This link joins shoulder and elbow of a six-axis robot that carries 210 kg; 60 a year. From the shoulder axis and the robot's middle plane, the shoulder reducer (290 mm across, twelve M16 on 200) ends 76 mm to the right, and the elbow reducer (235 mm, ten M16 on 170) 1,150 mm along and 174 mm right; a balancer eye 50.8 mm wide pulls 42 kN on a 40 mm pin, 190 mm above the axis and 262 mm right, and a cable box takes six M8 at 260, 600 and 940 mm along, ±55 mm high, 332 mm right. The pin's lock plate takes two M8, 68 mm apart along the link, and a cover in each hub stands on two M6 spacers, 80 mm apart. The shoulder sees 12 kN·m. Stops on the column hit the link 264 mm out and 71 mm right, 9° either side of its line, with 270 kN; it also carries two cups, 75 mm tall and 27.8 mm across, each on an M6 screw, that a 50 mm post hits with 100 kN, 212 mm from the elbow axis, 164 mm right, at ±139.5°.

Hubs, a fork for the balancer, box bosses and stop lugs all grow out of one link, so I cast it in sand. Ductile iron takes the stops' blows.

The body is a hollow box beside the reducers. At its narrowest it is 212 mm high and 168 mm wide with 15 mm walls. The load bends it there with roughly 14 MPa, so stiffness sets the section, not strength. A blow on the shoulder lug, 270 kN at 264 mm, makes 71 kN·m and bends it with 150 MPa at most; ductile iron yields at 250 MPa or more. The mould parts along the widest outline, 200 mm from the middle plane, and the outer faces lean at least 1.5° from there. Two windows of about 167 × 81 mm let the core out.

Both hubs have 38 mm floors under the M16 heads. The balancer's slot is 56.8 mm wide, 3 mm clear on each side of the eye. The shoulder hub's pocket widens only from 300 mm across at its floor to 308 mm at the slot, which leaves 16 mm of iron to the pin's inner bore. At 336 mm, its width within the slot, only 2 mm would be left, no more than a sand casting may be off, and boring could break through. Walls are thicker under the shoulder lug and the elbow lug, where the blows enter. Each elbow cup lies in a trough that leaves room for its folds. Machined seats carry 4 mm of stock.

The model, in CadQuery:

```python
"""Lower arm."""

import math
import cadquery as cq

PITCH = {3: 0.5, 4: 0.7, 5: 0.8, 6: 1, 8: 1.25, 10: 1.5, 12: 1.75, 16: 2, 20: 2.5, 24: 3}  # ISO 261, coarse
TAP_DRILL = {3: 2.5, 4: 3.3, 5: 4.2, 6: 5, 8: 6.8, 10: 8.5, 12: 10.2, 16: 14, 20: 17.5, 24: 21}
CLEARANCE = {3: 3.4, 4: 4.5, 5: 5.5, 6: 6.6, 8: 9, 10: 11, 12: 13.5, 16: 17.5, 20: 22, 24: 25}
INCH = 25.4
STOCK = 4
DRAFT = 2
RIGHT = (1, 0, 0)
LEFT = (-1, 0, 0)
BACK = (0, 1, 0)
FRONT = (0, -1, 0)
UP = (0, 0, 1)
HERE = cq.Location()


def cos(angle):
    return math.cos(math.radians(angle))


def tan(angle):
    return math.tan(math.radians(angle))


def shift(x=0, y=0, z=0):
    return cq.Location((x, y, z))


def turn(axis, angle):
    return cq.Location((0, 0, 0), axis, angle)


def facing(way, x=0, y=0, z=0):
    """A place whose z looks that way; its x is the piece's x, or its y where z lies along x."""
    return cq.Location(cq.Plane((x, y, z), BACK if abs(way[0]) == 1 else RIGHT, way))


def circle_of(diameter, count, start=0.5):
    """Places on a bolt circle; the first lies start pitches from x."""
    return [turn(UP, 360 * (k + start) / count) * shift(diameter / 2) for k in range(count)]


def grid_of(xs, ys):
    return [shift(x, y) for x in xs for y in ys]


def both(size, about=0):
    return (about - size / 2, about + size / 2)


def on(frame, places):
    """Each of the places in the frame."""
    return [frame * place for place in places]


def rod(place, diameter, z0, z1):
    return cq.Workplane(cq.Plane(place * shift(z=z0))).circle(diameter / 2).extrude(z1 - z0)


def drum(place, diameter, z0, z1, draft=DRAFT):
    """A cast boss or pocket: that diameter at z1, widening toward z0."""
    wide = diameter / 2 + abs(z1 - z0) * tan(draft)
    low, high = (wide, diameter / 2) if z0 < z1 else (diameter / 2, wide)
    cone = cq.Solid.makeCone(low, high, abs(z1 - z0))
    return cq.Workplane(obj=cone.moved(place * shift(z=min(z0, z1))))


def outline(points):
    """A sketch through corners (x, y) or (x, y, radius)."""
    sketch = cq.Sketch().polygon([p[:2] for p in [*points, points[0]]])
    for x, y, radius in (p for p in points if len(p) == 3):
        sketch = sketch.reset().vertices(cq.selectors.NearestToPointSelector((x, y, 0))).fillet(radius)
    return sketch.reset()


def rectangle(xs, ys, radius=0):
    (x0, x1), (y0, y1) = sorted(xs), sorted(ys)
    return [(x, y, radius) if radius else (x, y) for x, y in ((x0, y0), (x1, y0), (x1, y1), (x0, y1))]


def slab(points, z0, z1, place=HERE, taper=0):
    """An outline in that place, extruded from z0 to z1."""
    return cq.Workplane(cq.Plane(place * shift(z=z0))).placeSketch(outline(points)).extrude(z1 - z0, taper=taper)


def at_each(places, tool):
    return cq.Workplane("XY").newObject([tool.val().moved(place) for place in places])


def drilled(places, diameter, depth):
    """Plain holes of that depth."""
    return at_each(places, rod(HERE, diameter, -depth, 0))


def cleared(places, thread, depth):
    return drilled(places, CLEARANCE[thread], depth)


def tapped(places, thread, depth):
    """Blind threads, with the tap drill's run-out and point below them."""
    core, end = TAP_DRILL[thread] / 2, depth + 3 * PITCH[thread]
    hole = (
        cq.Workplane("XZ")
        .polyline([(0, 0), (thread / 2, 0), (thread / 2, -depth), (core, -depth), (core, -end), (0, -end - core / tan(59))])
        .close()
        .revolve(360, (0, 0, 0), (0, 1, 0))
    )
    return at_each(places, hole)


def section(x, y0, y1, z0, z1, n, mid, slope):
    """The outline across X at x: y0 to y1 wide at height mid, z0 to z1 high. n: 2 an ellipse, 3 full, 6 nearly square. Both halves lean in from mid by slope, the draft."""
    y, half, edges = (y0 + y1) / 2, (y1 - y0) / 2, []
    for high in (z1 - mid, z0 - mid):
        lean = min(slope * abs(high), 0.6 * half)
        turns = [k * math.pi / 400 for k in range(401)]
        rise = [abs(math.sin(t)) ** (2 / n) if 0 < k < 400 else 0 for k, t in enumerate(turns)]
        fine = [cq.Vector(x, y + (half - lean * r) * math.copysign(abs(math.cos(t)) ** (2 / n), math.cos(t)), mid + high * r) for t, r in zip(turns, rise)]
        run = [0]
        for a, b in zip(fine, fine[1:]):
            run.append(run[-1] + (b - a).Length)
        points = [fine[0]]
        for k in range(1, 12):
            s = run[-1] * k / 12
            i = max(j for j, length in enumerate(run) if length <= s)
            points.append(fine[i] + (fine[i + 1] - fine[i]) * ((s - run[i]) / (run[i + 1] - run[i])))
        points.append(fine[-1])
        ways = [cq.Vector(0, -lean, way * high).normalized() * (run[-1] / 12) for way in (1, -1)]
        edges.append(cq.Edge.makeSpline(points, tangents=ways, parameters=list(range(13)), scale=False))
    return cq.Wire.assembleEdges(edges)


def rounded(s, depth, how):
    """Rows that close the end s over depth: a barrel about "z" (which narrows at its tip, for draft), or "flat" with an edge of that radius."""
    x, y0, y1, z0, z1, n, mid = s
    y, out = (y0 + y1) / 2, []
    for f in (0.12, 0.2, 0.3, 0.4, 0.5, 0.6, 0.7, 0.8, 0.87, 0.93, 0.97, 0.99, 1):
        fy, fz = {"z": (f, 1 - (1 - f) ** 4 * 1.3), "flat": (1, 1)}[how]
        edge = abs(depth) * (1 - f) * (how == "flat")
        out.append((x + depth * (1 - math.sqrt(1 - f * f)), y + (y0 - y) * fy + edge, y + (y1 - y) * fy - edge, mid + (z0 - mid) * fz + edge, mid + (z1 - mid) * fz - edge, n, mid))
    return out


def even(rows):
    """Rows at even steps, on curves that pass through the given ones and never overshoot them: a loft through uneven sections bulges."""
    steps = [math.hypot(b[0] - a[0], max(abs(v - u) for u, v in zip(a[1:5], b[1:5]))) for a, b in zip(rows, rows[1:])]
    rates = [[(v - u) / h for u, v in zip(a, b)] for a, b, h in zip(rows, rows[1:], steps)]
    slopes = [rates[0], *([2 * p * q / (p + q) if p * q > 0 else 0 for p, q in zip(a, b)] for a, b in zip(rates, rates[1:])), rates[-1]]
    out, count = [], min(max(round(sum(steps) / 15), 20), 40)
    for i in range(count):
        s, k = i * sum(steps) / (count - 1), 0
        while k < len(steps) - 1 and s > steps[k]:
            s, k = s - steps[k], k + 1
        t, h = s / steps[k], steps[k]
        out.append([(1 + 2 * t) * (1 - t) ** 2 * a + t * (1 - t) ** 2 * h * p + t * t * (3 - 2 * t) * b + t * t * (t - 1) * h * q for a, b, p, q in zip(rows[k], rows[k + 1], slopes[k], slopes[k + 1])])
    return out


def body(rows, start=None, end=None, draft=1.5, at=HERE):
    """A smooth solid along X through rows (x, y0, y1, z0, z1, n, mid).
    start, end: (depth, "z" or "flat") closes that end inside the first or last x, round or with an edge radius, and the next row lies further in than depth; None cuts it square. at: where X, Y and Z lie."""
    if start:
        rows = rounded(rows[0], start[0], start[1]) + rows[1:]
    if end:
        rows = rows[:-1] + rounded(rows[-1], -end[0], end[1])[::-1]
    rows = even(rows)
    near = [(rows[max(k - 1, 0)], rows[min(k + 1, len(rows) - 1)]) for k in range(len(rows))]
    steep = [min(math.hypot(1, max(abs(b[1] - a[1]), abs(b[2] - a[2])) / (b[0] - a[0])), 4) for a, b in near]
    return cq.Workplane(obj=cq.Solid.makeLoft([section(*r, tan(draft) * s).moved(at) for r, s in zip(rows, steep)]))


CLAMP_HOLE = 8.5  # through a casting, for the screws that hold it on the machine


def machined(part, seats):
    """Round cuts (place, d, high, boss): the floor lies at the place, and a boss may stay in its middle."""
    for place, d, high, boss in seats:
        cutter = rod(place, d, 0, high)
        if boss:
            cutter = cutter.cut(rod(place, boss, 0, high))
        part = part.cut(cutter)
    return part


MASTER_D, MASTER_DEEP = 7, 8


def mastering(places):
    """Reamed holes on both sides of each axis take the pins of the gauge that finds its zero."""
    return at_each(places, rod(HERE, MASTER_D, -MASTER_DEEP, 6))


A2_REDUCER = dict(carrier=290, face=56, out=200, out_count=12)
A3_REDUCER = dict(carrier=235, face=49, out=170, out_count=10)
LOWER_ARM = 1150
A3_RANGE = (-120, 155)
OVERRUN = 2  # the end stops' buffers are met this far beyond the ranges


def right_of(x, z, distance=0):
    """A place that looks to a link's right, that far from its middle plane."""
    return facing(FRONT, x, -distance, z)


def left_of(x, z, distance=0):
    return facing(BACK, x, distance, z)


SIDE = right_of(0, 0)
A2_BUFFER = dict(d=52)
A3_BUFFER = dict(high=75, thread=6)  # high: with its cap
A2_BUFFER_SIDE = 71
A2_LUG_ANGLE = 9
A3_POST = dict(d=50, out=212)  # out: how far from the axis it stands
A3_BUFFER_SIDE, A3_BUFFER_LEAD = 164, 5.5  # the lead lays a cup along the post's path at half its stroke
SHOULDER_FACE = 20
BALANCE_SIDE = 262
BALANCE_EYE = 2 * INCH
BALANCE_LEVER = 190
PIN_D = 40
ARM_PARTING, HUB_FLOOR = 200, 38
SHOULDER_HUB = SHOULDER_FACE + A2_REDUCER["face"]
ELBOW_FACE = 125
ELBOW_HUB = ELBOW_FACE + A3_REDUCER["face"]
ARM_ROWS = [(40, -150, 150, 110, 214, 3, 200), (200, -148, 148, 100, 298, 4, 200), (350, -122, 122, 125, 320, 4.5, 200), (600, -106, 106, 160, 328, 4.5, 200), (850, -114, 114, 172, 324, 4.5, 200),
            (1000, -144, 144, 178, 308, 4.5, 200), (1130, -168, 168, 180, 292, 4.5, 200), (1318, -168, 168, 180, 280, 4.5, 200)]
ARM_ROOM_ROWS = [(195, -125, 125, 122, 275, 4, 200), (350, -107, 107, 141, 305, 4.5, 220), (600, -91, 91, 175, 313, 4.5, 244), (850, -99, 99, 187, 309, 4.5, 248), (1005, -124, 124, 194, 292, 4.5, 244)]
ARM_WINDOWS = (400, 800)
ARM_BOSSES = [right_of(x, z, 332) for x in (260, 600, 940) for z in (-55, 55)]
EAR = (BALANCE_SIDE - BALANCE_EYE / 2 - 3, BALANCE_SIDE + BALANCE_EYE / 2 + 3, 320)
LEVER_SEAT = right_of(0, BALANCE_LEVER, EAR[2])
PIN_LOCK = grid_of(both(68), (0,))
ARM_CLAMPS = [right_of(x + dx, z, 300) for x in (0, LOWER_ARM) for dx in both(56) for z in both(36)]
SHOULDER_BOLTS = on(right_of(0, 0, SHOULDER_HUB + HUB_FLOOR), circle_of(A2_REDUCER["out"], A2_REDUCER["out_count"]))
ELBOW_BOLTS = on(right_of(LOWER_ARM, 0, ELBOW_HUB + HUB_FLOOR), circle_of(A3_REDUCER["out"], A3_REDUCER["out_count"]))
LUG_SPREAD = (ARM_PARTING - A2_BUFFER_SIDE) * tan(DRAFT) / cos(A2_LUG_ANGLE)
ARM_LUG = [(x, side * (x * tan(A2_LUG_ANGLE) + LUG_SPREAD)) for x, side in ((204, -1), (310, -1), (310, 1), (204, 1))]
A3_STOPS = {way: right_of(LOWER_ARM, 0) * turn(UP, way * ((A3_RANGE[1] - A3_RANGE[0]) / 2 + OVERRUN)) * shift(A3_POST["out"]) * turn(UP, way * A3_BUFFER_LEAD) * shift(y=way * A3_POST["d"] / 2)
            for way in (1, -1)}  # x lies in the cap's face, and the cup that way along y
A3_BUFFERS = [stop * shift(z=A3_BUFFER_SIDE) * turn(RIGHT, way * (90 + DRAFT)) * shift(z=-A3_BUFFER["high"]) for way, stop in A3_STOPS.items()]
ELBOW_LUG_FACE, ELBOW_LUG_WIDE, ELBOW_LUG_TIP = A3_BUFFER["high"] / cos(DRAFT) - (ARM_PARTING - A3_BUFFER_SIDE) * tan(DRAFT), 46, 151
ELBOW_LUG_HALF = [*((p[0], p[2]) for p in ((A3_STOPS[1] * shift(x, ELBOW_LUG_FACE)).toTuple()[0] for x in both(ELBOW_LUG_WIDE))), (LOWER_ARM - 258, 36)]
FOLD_ROOM, FOLD_FLOOR = 40, 187  # each cup lies in a trough, with room for its folds
ARM_SEATS = [
    (left_of(0, 0, -SHOULDER_HUB), A2_REDUCER["carrier"], 50, 120),  # A2 carrier seat
    (left_of(LOWER_ARM, 0, -ELBOW_HUB), A3_REDUCER["carrier"], 20, 110),  # A3 carrier seat
    (right_of(0, 0, SHOULDER_HUB + HUB_FLOOR), 232, 8, 168),  # A2 screw seat
    (right_of(LOWER_ARM, 0, ELBOW_HUB + HUB_FLOOR), 202, 8, 138),  # A3 screw seat
    (LEVER_SEAT, 112, 20, 0),  # ear face
    (right_of(0, BALANCE_LEVER, EAR[0] - 36), PIN_D, 130, 0),  # pin bore
    *((place, 44, 20, 0) for place in ARM_BOSSES),  # box seats
]
HUB_SPACERS = grid_of((0,), both(80))
HUB_FLOORS = [right_of(0, 0, SHOULDER_HUB + HUB_FLOOR + STOCK), right_of(LOWER_ARM, 0, ELBOW_HUB + HUB_FLOOR + STOCK)]


def lower_arm_skin():
    hub = (
        cq.Workplane(cq.Plane((0, 0, 0), LEFT, UP))
        .placeSketch(outline([(0, SHOULDER_HUB - STOCK), (182, SHOULDER_HUB - STOCK, 6), (202, ARM_PARTING), (200, 216, 10), (0, 216)]))
        .revolve(360, (0, 0, 0), (0, 1, 0))
    )
    ear = [(-62, BALANCE_LEVER + 70, 54), (-55, 60), (150, 20), (290, 60), (290, 100)]
    skin = (
        body(ARM_ROWS, end=(168, "z"), at=SIDE)
        .union(hub)
        .union(slab(ARM_LUG, ARM_PARTING, A2_BUFFER_SIDE - A2_BUFFER["d"] / 2, SIDE, taper=DRAFT))
        .union(slab([(160, -75), (215, -38), (215, 38), (160, 75)], ARM_PARTING, SHOULDER_HUB + 8, SIDE, taper=DRAFT))
        .cut(slab([(230, -15, 8), (284, -22, 8), (284, 22, 8), (230, 15, 8)], A2_BUFFER_SIDE - A2_BUFFER["d"] / 2, 108, SIDE, taper=DRAFT))
        .union(drum(right_of(LOWER_ARM, 0), 290, ARM_PARTING, ELBOW_HUB - STOCK, draft=12))
        .union(slab(ear, ARM_PARTING, EAR[2] + STOCK, SIDE, taper=DRAFT))
        .union(slab(ear, ARM_PARTING, 150, SIDE, taper=8))
    )
    for place in ARM_BOSSES:
        skin = skin.union(drum(place, 34, -50, STOCK, draft=8))
    for way, stop in A3_STOPS.items():
        skin = skin.cut(slab(rectangle(both(FOLD_ROOM), (-way * A3_POST["d"], way * (A3_BUFFER["high"] + 5))), A3_BUFFER_SIDE, FOLD_FLOOR, stop, taper=DRAFT))
    skin = skin.union(slab(ELBOW_LUG_HALF + [(x, -z) for x, z in ELBOW_LUG_HALF[::-1]], ARM_PARTING, ELBOW_LUG_TIP, SIDE, taper=DRAFT))
    for x, face in ((0, SHOULDER_HUB), (LOWER_ARM, ELBOW_HUB)):
        skin = skin.cut(drum(right_of(x, 0), 126, face - STOCK, face + 6, draft=20))
    return skin


def lower_arm_rooms():
    room = (
        body(ARM_ROOM_ROWS, start=(30, "flat"), end=(30, "flat"), at=SIDE)
        .cut(slab([(180, -100), (180, -138), (310, -158), (400, -130), (400, -100)], *both(300)))  # a thicker wall under the lug
        .cut(slab([(830, -170), (830, -184), (885, -202), (1020, -202), (1020, -170)], *both(300)))  # and under the elbow's lug and troughs
    )
    for x in ARM_WINDOWS:
        room = room.union(slab(rectangle(both(170, x), both(84), 40), 280, 390, SIDE, taper=DRAFT))
    shoulder = (
        drum(right_of(0, 0), 300, BALANCE_SIDE, SHOULDER_HUB + HUB_FLOOR + STOCK)  # ends within the slot, and leaves 16 under the pin's inner bore
        .union(drum(right_of(0, 0), 284, 200, 380))
        .union(slab([(-130, 90), (95, 90), (120, 128), (330, 140), (330, 300), (-130, 300)], *EAR[:2], SIDE))
        .union(rod(right_of(0, 0), 336, *EAR[:2]))
    )
    elbow = drum(right_of(LOWER_ARM, 0), 236, 340, ELBOW_HUB + HUB_FLOOR + STOCK, draft=10)
    return [room, shoulder, elbow]


def make_lower_arm():
    arm = lower_arm_skin()
    for room in lower_arm_rooms():
        arm = arm.cut(room)
    return (
        machined(arm, ARM_SEATS)
        .cut(cleared(SHOULDER_BOLTS + ELBOW_BOLTS, 16, HUB_FLOOR))
        .cut(drilled(ARM_CLAMPS, CLAMP_HOLE, 240))
        .cut(tapped(ARM_BOSSES, 8, 14))
        .cut(tapped([floor * spacer for floor in HUB_FLOORS for spacer in HUB_SPACERS], 6, 11))
        .cut(tapped(on(LEVER_SEAT, PIN_LOCK), 8, 16))
        .cut(tapped(A3_BUFFERS, A3_BUFFER["thread"], 14))
        .cut(mastering([turn(UP, 9) * facing(LEFT, -203, -80), shift(LOWER_ARM - 10, -ARM_PARTING - 14, 167)]))
    )


result = make_lower_arm()
```
